Four posts join the two decks of a small quadcopter and hold them 33 mm apart. Each takes an M3 screw at both ends, entering 6.5 mm from below and 6 mm from above. Technicians hold the post by hand while they start the screws, and shouldn't have to look which end is up.

On two of the posts a soft antenna bracket is pushed down from the top. Its sleeve has a 4.9 mm bore, and a 4.4 mm collar closes on the post 13.3 to 14.4 mm below the upper deck. It should grip by stretch alone. Keep within 3.5 mm of the post's axis, because a camera plate stands close by. At full throttle the battery and camera press on the upper deck with 10 N. 12,000 a year, and light.

Both ends are the same, so the post fits either way up. It is turned from 6061-T6 bar, 33 mm long, and anodised black.

The ends are 5 mm across and knurled over 6 mm. The knurl gives fingers a hold and bites into the bracket's 4.9 mm sleeve. Between the ends the post narrows to 4.5 mm, where the 4.4 mm collar can close after it has stretched over the knurl.

It is drilled 2.5 mm right through, half way from each end, which takes out weight and leaves no blind hole to trap chips. M3 threads run 7.5 mm deep at each end, so the 6.5 mm screw stops a millimetre before they do. Small chamfers of 0.25 mm lead the sleeve on.

CAD program (build123d, mm):

```python
"""Standoff. Both ends are knurled on the lathe and drawn plain; the knurl's crests stand about 5.2 mm across."""

from build123d import *

ARM_T = 4
STANDOFF_D, WAIST_D, KNURL_L, STANDOFF_CHAMFER = 5, 4.5, 6, 0.25
STANDOFF_L = ARM_T + 29  # grows with the quadcopter's arms, ARM_T thick, which carry the propeller ducts: the upper deck stays level with the ducts' lips
TAP_DRILL, THREAD_DEPTH = 2.5, 7.5  # drilled through, and tapped from both ends

end, waist, c = STANDOFF_D / 2, WAIST_D / 2, STANDOFF_CHAMFER
with BuildPart() as standoff:
    with BuildSketch(Plane.XZ):
        Polygon((1.5, 0), (end - c, 0), (end, c), (end, KNURL_L - (end - waist)), (waist, KNURL_L), (waist, STANDOFF_L / 2),
                (TAP_DRILL / 2, STANDOFF_L / 2), (TAP_DRILL / 2, THREAD_DEPTH), (1.5, THREAD_DEPTH), align=None)
    revolve(axis=Axis.Z)
    mirror(about=Plane.XY.offset(STANDOFF_L / 2))

result = standoff.part
```
